- Shuts and meters the air to a pipette, so that liquid hangs without dripping or runs out drop by drop.
- Datum: the rear edge of a reamed 2.00 mm jet, rearward positive. The jet runs from -2.6 to 0. Behind it a cone, 30° to the axis, opens to a 5.2 mm bore.
- A 2 x 1 mm O-ring on the needle seals in the cone, its centre at +1.65 when shut.
- In front, a 4.5 mm stem rests with its end at -14 and travels 10 mm. It must touch the needle after 3 mm and lift it 7 mm.
- A spring, 4.2 mm outside and 3.6 mm inside, pushes forward from +14: 1 N at 11 mm long, 2.1 N at full lift.
- Free area: about 0.1 mm² at 1 mm of lift, rising evenly to 0.3 mm² at 6 mm, then over 2 mm² at 7 mm.
- Suction to hold: 3 kPa. Moist air.
- 60,000 a year, two per product.

The hard part is the free area: 0.1 mm² in a 2.00 mm jet means a needle of 1.97 mm. An error of 0.01 mm on that diameter changes the area by π x 1.97 / 2 x 0.01 = 0.03 mm², a third. So I turn it from free-cutting brass, which holds such sizes and doesn't rust in moist air.

- **Metering:** the 1.97 mm land tapers over 5 mm to 1.91 mm, which opens 0.09 to 0.28 mm². Over the next millimetre it drops to a 1 mm pin and frees 2.4 mm².
- **Pin:** it reaches forward to -11, which gives the stem its 3 mm of free travel.
- **Seal:** the O-ring sits in a groove 2 mm in diameter and 1.1 mm wide. A 4.2 mm flange behind it passes the spring's 1 N to the ring. Suction pulls with only 3 kPa x 12.6 mm² = 0.04 N.
- **Spring:** a 3.4 mm spigot behind the flange centres it.

CAD program (OpenSCAD, mm):

```openscad
// Needle, along z with rearward positive. The brief's datum, the jet's rear edge, is at z = 41.

$fn = 96;

stem_end = 27;
// O-ring 2 x 1, which the needle's spring presses into the seat
seat_ring = 42.65;
seat_groove_d = 2;
seat_groove_wide = 1.1;
// free travel of the stem; metering taper as d, z
needle_lag = 3;
needle_pin_d = 1;
needle_taper = [[1.91, 35], [1.97, 40]];
flange_d = 4.2;
flange_end = 44;
spigot_d = 3.4;
needle_end = 45.5;

front = seat_ring - seat_groove_wide / 2;
back = seat_ring + seat_groove_wide / 2;

// The needle from its tip to its ring's groove, as d, z: push pin, metering taper, land and shoulder.
needle_point = [
    [needle_pin_d, stem_end + needle_lag],
    [needle_pin_d, needle_taper[0][1] - 1],
    each needle_taper,
    [needle_taper[1][0], front - 0.8],
    [2.7, front - 0.2],
    [2.7, front]
];

corners = [
    [0, stem_end + needle_lag],
    each needle_point,
    [seat_groove_d, front],
    [seat_groove_d, back],
    [flange_d, back],
    [flange_d, flange_end],
    [spigot_d, flange_end],
    [spigot_d, needle_end],
    [0, needle_end]
];

// A solid of revolution about z from (diameter, z) corners.
module turned(points) {
    rotate_extrude()
        polygon([for (p = points) [p[0] / 2, p[1]]]);
}

turned(corners);
```
